- Carries a robot's rolling forearm and encloses its gears in grease.
- Datum: forearm axis; z = 0 on the motor plate.
- Plate: 24 mm thick; twelve M8 x 50 pass through it into the housing behind, at (-127, ±42), (-127, ±117), (-56, ±119), (11, ±119), (54, ±119), (95, ±68); 8 mm dowels at (-92, 118), (78, -98).
- Three pinions, tips 42 mm, on radius 68.25 at 90°, 180° and 270°; needle cups 24 x 12 from z = 82.
- Gears 100.5 across, on the axis, up to z = 75.
- Rear bearing 85 x 120 x 18 from z = 136, free to slide. Front bearing 100 x 140 x 20, ending 3 mm inside the front face at z = 242, on a 0.5 mm shim.
- A nut 130 across sits behind the front bearing.
- Forearm, gears and bearings go in together from the front.
- Front face: six M5 on 160, twelve M6 on 188.
- Load: 300 N m of bending. 300 a year.

Forearm, gears and bearings go in from the front, so the bores step down toward the plate: 140 for the front bearing, 132 to pass the nut, 120 for the rear bearing and 103 for the gears, whose tips are 100.5. The step from 140 to 132 is the front bearing's shoulder of 4 mm. The rear seat is 1.5 mm deeper than its bearing, which can slide.

The bearings' centres are 84 mm apart, so 300 N m puts about 3.6 kN on each. Each sits in a wall of its own, 31 mm thick in front and 23 behind. A third wall of 15 mm carries the needle cups. Between them the barrel is only 8 mm thick.

Three inner walls in a closed barrel need cores, so this is a sand casting in A356, milled from both ends. One dowel hole is a slot, so the dowels don't fight each other. Two plugged ports on the side let grease in and out, and a cover plate has its own seat there. At the cover's two M5 holes at x = -8 the wall is only 13.2 to 13.3 mm. Holes for M5 x 12 screws would be 13.4 mm deep with their drill points, and just break through. So the cover, 3 mm thick, takes M5 x 10: the holes are 11.4 mm deep and leave 1.8 mm of wall, and the screws still have 7 mm of thread. They need no sealant.

CAD program (CadQuery, mm):

```python
"""Gear case."""

import math
import cadquery as cq

SPUR_MODULE = 1.5
PINION_TEETH = 26
GEAR_TEETH = 65
SPUR_CENTRES = SPUR_MODULE * (PINION_TEETH + GEAR_TEETH) / 2
DRAFT = 1.2
CAST_EDGE = 1.5
LEAD_IN = 0.5
SPOT_FACE = 2
FLOAT = 1.5  # behind a bearing ring that slides in its seat
PITCH = {3: 0.5, 4: 0.7, 5: 0.8, 6: 1, 8: 1.25, 10: 1.5, 12: 1.75, 16: 2}
CLEARANCE = {3: 3.4, 4: 4.5, 5: 5.5, 6: 6.6, 8: 9, 10: 11, 12: 13.5}
DRILL_POINT = 140


def tan(a):
    return math.tan(math.radians(a))


def polar(r, a):
    return r * math.cos(math.radians(a)), r * math.sin(math.radians(a))


def circle_of(d, count, first=0):
    return tuple(polar(d / 2, first + 360 * k / count) for k in range(count))


def grid(xs, ys):
    return [(x, y) for x in xs for y in ys]


def both_sides(half):
    """Corners of a figure that is symmetric about X, from those of one side."""
    return [*half, *((x, -y, r) for x, y, r in reversed(half) if y)]


def oblong(x0, x1, y0, y1, r):
    return [(x0, y0, r), (x1, y0, r), (x1, y1, r), (x0, y1, r)]


def near(x, y, z):
    """A seat that faces -Y; its own y points up."""
    return cq.Plane((x, y, z), (1, 0, 0), (0, -1, 0))


def above(x, y, z):
    return cq.Plane((x, y, z), (1, 0, 0), (0, 0, 1))


def below(x, y, z):
    return cq.Plane((x, y, z), (1, 0, 0), (0, 0, -1))


class Screws:
    def __init__(self, d, length, grip, points, sink=0):
        self.d, self.length, self.grip, self.points, self.sink = d, length, grip, points, sink


class Ring:
    def __init__(self, bore, outside, wide):
        self.bore, self.outside, self.wide = bore, outside, wide


ONE = [(0, 0)]
BASE = above(0, 0, 0)
J4_FRONT, J4_REAR = Ring(100, 140, 20), Ring(85, 120, 18)  # 6920, 6917
J4_WAY = 132  # the bore behind the front bearing: it lets the lock nut pass, and leaves a shoulder of 4
PINION_BEARING, CUP_TIGHT = Ring(18, 24, 12), 0.03  # drawn needle cup HK 1812, in an R6 bore
SHIM = 0.5
PLUG = Screws(10, 8, 0, ONE)  # grease and drain plugs
PLUG_FACE = 16
GREASE_WAY = PLUG.d - PITCH[PLUG.d]
DOWEL_SLIP = 8.03
DOWEL_DEEP = 11
DOWEL_FLOAT = 1
MOTOR_PLATE_THICK = 24
FLANGE_PLAN = both_sides([(-146, 0, 0), (-143, -132, 16), (74, -132, 20), (112, -82, 20), (114, 0, 0)])
CASE_SCREWS = Screws(8, 50, 36, [(x, s * y) for x, y in ((-127, 42), (-127, 117), (-56, 119), (11, 119), (54, 119), (95, 68)) for s in (1, -1)], 17)
CASE_DOWELS = [(-92, 118), (78, -98)]
WRIST_DRIVES = {"J4": 180, "J5": 90, "J6": 270}  # where each pinion stands round the forearm's axis
PINION_SPOTS = [polar(SPUR_CENTRES, angle) for angle in WRIST_DRIVES.values()]
CASE_LONG, CASE_R, CASE_ROOM, CASE_RIM, CASE_DROP = 242, 101, 93, 106, 14
CASE_BARREL, CASE_FLANGE_SIDE = above(-CASE_DROP, 0, 0), 19.5  # above this, the edge of the flange is cast with a bevel
CASE_FLANGE_ROOT, CASE_FLANGE_END = (CASE_R, 23), (210, 19)  # radius and height of the flange's sloping front
CASE_MOUTH = 19.5  # of each counterbore, a lead-in above that front
PINION_WALL, CASE_THROAT, J4_REAR_Z, CASE_FRONT_WALL = 82, 103, 136, 31
CASE_PLUG_SEATS = [near(19, SPOT_FACE - 109, 52), near(19, SPOT_FACE - 104, 90)]
SIDE_SEAT, SIDE_PLAN, SIDE_SCREWS = near(16, -106, 159), oblong(-32, 32, -39, 39, 6), Screws(5, 10, 3, grid((-24, 24), (-31, 31)))  # holes for a length of 12 would pierce the wall
SIGHT_HOLE, SIGHT_D, SIGHT_DEEP = near(16 - 6, -106, 159 + 14), 20, 24  # under the side cover: it shows grease that has passed the rear bearing
GREASE_WAY_LONG = 60
J4_CLAMP, J4_CLAMP_SPIGOT = Ring(130, 172, 6), 3
J4_CLAMP_SCREWS, J4_SEAT_DEEP = Screws(5, 16, J4_CLAMP.wide, circle_of(160, 6, 30)), J4_CLAMP_SPIGOT + J4_FRONT.wide + SHIM
FRONT_SCREWS = Screws(6, 30, 20, circle_of(188, 12, 15), 11)


def outline(figure, inset=0.0, plane="XY"):
    """The closed wire of corners (x, y, radius), anticlockwise, moved inward by inset."""
    points = [cq.Vector(*c[:2]) for c in figure]
    bends = []
    for k, p in enumerate(points):
        into = (p - points[k - 1]).normalized()
        out = (points[(k + 1) % len(points)] - p).normalized()
        half = into.getAngle(out) / 2
        if inset:
            p = p + cq.Vector(0, 0, 1).cross(into + out).normalized() * (inset / math.cos(half))
        r = figure[k][2] if len(figure[k]) > 2 else 0
        if r:
            r = max(r - inset, min(r, 3))
            leg = r * math.tan(half)
            bends.append([p - into * leg, p + (out - into).normalized() * (r / math.cos(half) - r), p + out * leg])
        else:
            bends.append([p])
    start = bends[-1][-1]
    sheet = cq.Workplane(plane).moveTo(start.x, start.y)
    for bend in bends:
        sheet = sheet.lineTo(bend[0].x, bend[0].y)
        if len(bend) == 3:
            sheet = sheet.threePointArc((bend[1].x, bend[1].y), (bend[2].x, bend[2].y))
    return sheet.close()


def turn(profile, at=BASE, points=ONE):
    """Revolves corners (r, z) about the z of a plane, at each of its points."""
    solid = outline(profile, plane="XZ").revolve(360, (0, 0, 0), (0, 1, 0)).val()
    return cq.Workplane(at).pushPoints(points).eachpoint(lambda loc: solid.moved(loc), True)


def drafted(figure, z0, z1, at=BASE, inset=0, edge=0, draft=DRAFT):
    """A solid that narrows from z0 to z1, where its edge may be rounded."""
    wide = outline(figure, inset).val().moved(cq.Location((0, 0, z0)))
    narrow = outline(figure, inset + abs(z1 - z0) * tan(draft)).val().moved(cq.Location((0, 0, z1)))
    solid = cq.Workplane(obj=cq.Solid.makeLoft([wide, narrow], True))
    if edge:
        solid = solid.faces(">Z" if z1 > z0 else "<Z").edges().fillet(edge)
    return cq.Workplane(obj=solid.val().moved(cq.Location(at)))


def drill(d, z0, z1, points=ONE, at=BASE):
    return turn([(0, z0), (d / 2, z0), (d / 2, z1), (0, z1)], at, points)


def seat(d, depth, at=BASE, points=ONE):
    """A bored seat with its lead-in, under the plane."""
    return turn([(0, 0), (d / 2 + LEAD_IN, 0), (d / 2, -LEAD_IN), (d / 2, -depth), (0, -depth)], at, points)


def countersink(across, at):
    """Breaks the mouth of a hole, so wide across in the plane."""
    return turn([(0, 0), (across / 2, 0), (0, -across / 2)], at)


def thread_depths(screws):
    """Depth of the thread and of the drilled hole under the joint face."""
    thread = math.ceil(screws.length - screws.grip + 1.5 * PITCH[screws.d])
    return thread, thread + 2 * PITCH[screws.d]


def point_of(d):
    return d / 2 / tan(DRILL_POINT / 2)


def tap(screws, at):
    """Blind tapped holes under a joint face."""
    (thread, deep), core = thread_depths(screws), screws.d - PITCH[screws.d]
    return turn([(0, 0.5), (screws.d / 2, 0.5), (screws.d / 2, -thread), (core / 2, -thread), (core / 2, -deep), (0, -deep - point_of(core))], at, screws.points)


def clear(screws, at, sunk=14):
    """Clearance holes above a joint face, with their counterbores."""
    r, grip = CLEARANCE[screws.d] / 2, screws.grip
    return turn([(0, -1), (r, -1), (r, grip), (screws.sink / 2, grip), (screws.sink / 2, grip + sunk), (0, grip + sunk)], at, screws.points)


def dowel_hole(point, at, d=DOWEL_SLIP, deep=DOWEL_DEEP):
    pilot = round(d - 0.2, 1)
    return turn([(0, 0), (d / 2, 0), (d / 2, -deep), (pilot / 2, -deep), (pilot / 2, -deep - 1), (0, -deep - 1 - point_of(pilot))], at, [point])


def dowel_slot(centre, point, at):
    """A dowel's slot points at the other dowel, so that it only clocks the piece."""
    angle = math.degrees(math.atan2(point[1] - centre[1], point[0] - centre[0]))
    return cq.Workplane(at).pushPoints([point]).slot2D(DOWEL_SLIP + 2 * DOWEL_FLOAT, DOWEL_SLIP, angle).extrude(-DOWEL_DEEP)


def blind_hole(spot, d, deep):
    """A drilled hole with its point."""
    return turn([(0, 1), (d / 2, 1), (d / 2, -deep), (0, -deep - 0.3 * d)], spot)


def grease_port(spot, long):
    """The thread of a plug, and the drilling behind it."""
    thread = thread_depths(PLUG)[0]
    return turn([(0, 0.5), (PLUG.d / 2, 0.5), (PLUG.d / 2, -thread), (GREASE_WAY / 2, -thread), (GREASE_WAY / 2, -long), (0, -long - 0.3 * GREASE_WAY)], spot)


def spot_face(spot):
    """The seat of a plug."""
    return turn([(0, 0), (PLUG_FACE / 2, 0), (PLUG_FACE / 2, SPOT_FACE - 1), (PLUG_FACE / 2 + 2, SPOT_FACE + 1), (0, SPOT_FACE + 1)], spot)


def gear_case_skin():
    skin = (
        outline(FLANGE_PLAN)
        .extrude(CASE_FLANGE_SIDE - LEAD_IN)
        .translate((0, 0, LEAD_IN))
        .union(drafted(FLANGE_PLAN, LEAD_IN, 0, draft=45))
        .union(drafted(FLANGE_PLAN, CASE_FLANGE_SIDE, 30, draft=35))
        .intersect(turn([(0, 0), (CASE_FLANGE_END[0], 0), CASE_FLANGE_END, (*CASE_FLANGE_ROOT, 5), (CASE_R, 31), (0, 31)], CASE_BARREL))
        .union(turn([(0, 0), (CASE_R, 0), (CASE_R, CASE_LONG - 6, 5), (0, CASE_LONG - 1)], CASE_BARREL))
        .union(turn([(0, CASE_LONG - 24), (CASE_RIM, CASE_LONG - 17, CAST_EDGE), (CASE_RIM, CASE_LONG - LEAD_IN), (CASE_RIM - LEAD_IN, CASE_LONG), (0, CASE_LONG)]))
    )
    for side in (1, -1):
        skin = skin.union(drafted(oblong(-26, 58, 12, CASE_LONG - 28, 5), 0, side * 104, near(0, 0, 0), edge=2))
        for z0, z1 in ((100, 168), (180, 206)):
            skin = skin.union(drafted(oblong(60, CASE_R - CASE_DROP + 3, z0, z1, 4), 0, side * 42, near(0, 0, 0), edge=2))
    plug_boss = turn([(0, SPOT_FACE - 8), (20, SPOT_FACE - 8), (20 - 8 * tan(8), SPOT_FACE, 2), (0, SPOT_FACE)], CASE_PLUG_SEATS[0])
    return skin.union(plug_boss).union(drafted(SIDE_PLAN, -4, 0, SIDE_SEAT, inset=-1, draft=10))


def gear_case_room():
    room = (
        drill(CASE_THROAT - 6, 0, PINION_WALL + 20)
        .union(drill(J4_REAR.outside - 10, PINION_WALL + 20, CASE_LONG))
        .union(drill(J4_WAY - 6, CASE_LONG - CASE_FRONT_WALL - 1, CASE_LONG + 10))
    )
    for z0, z1 in ((-10, PINION_WALL), (PINION_WALL + 15, J4_REAR_Z - 5), (J4_REAR_Z + J4_REAR.wide, CASE_LONG - CASE_FRONT_WALL)):
        room = room.union(turn([(0, z0), (CASE_ROOM, z0, 4), (CASE_ROOM, z1, 4), (0, z1)], CASE_BARREL))
    return room


def case_mouths():
    """Where the countersinks of the flange's counterbores begin."""
    (r0, z0), (r1, z1) = CASE_FLANGE_ROOT, CASE_FLANGE_END
    return [above(x, y, z0 + LEAD_IN + (z1 - z0) * (math.hypot(x + CASE_DROP, y) - r0) / (r1 - r0)) for x, y in CASE_SCREWS.points]


def make_gear_case():
    front, back = above(0, 0, CASE_LONG), below(0, 0, 0)
    case = (
        gear_case_skin()
        .cut(gear_case_room())
        .cut(seat(J4_FRONT.outside, J4_SEAT_DEEP, front))
        .cut(drill(J4_WAY, CASE_LONG - CASE_FRONT_WALL - 2, CASE_LONG))
        .cut(seat(J4_REAR.outside, J4_REAR.wide + FLOAT, above(0, 0, J4_REAR_Z + J4_REAR.wide)))
        .cut(drill(CASE_THROAT, PINION_WALL - 1, PINION_WALL + 17))
        .cut(seat(PINION_BEARING.outside - CUP_TIGHT, PINION_BEARING.wide, below(0, 0, PINION_WALL), PINION_SPOTS))
        .cut(drill(PINION_BEARING.bore + 2, PINION_WALL, PINION_WALL + 17, PINION_SPOTS))
        .cut(clear(CASE_SCREWS, above(0, 0, -MOTOR_PLATE_THICK)))
    )
    for spot in case_mouths():
        case = case.cut(countersink(CASE_MOUTH, spot))
    first, second = [(x, -y) for x, y in CASE_DOWELS]
    case = (
        case.cut(dowel_hole(first, back))
        .cut(dowel_slot(first, second, back))
        .cut(tap(FRONT_SCREWS, front))
        .cut(tap(J4_CLAMP_SCREWS, front))
        .cut(tap(SIDE_SCREWS, SIDE_SEAT))
        .cut(blind_hole(SIGHT_HOLE, SIGHT_D, SIGHT_DEEP))
    )
    for spot in CASE_PLUG_SEATS:
        case = case.cut(spot_face(spot)).cut(grease_port(spot, GREASE_WAY_LONG))
    return case


result = make_gear_case()
```
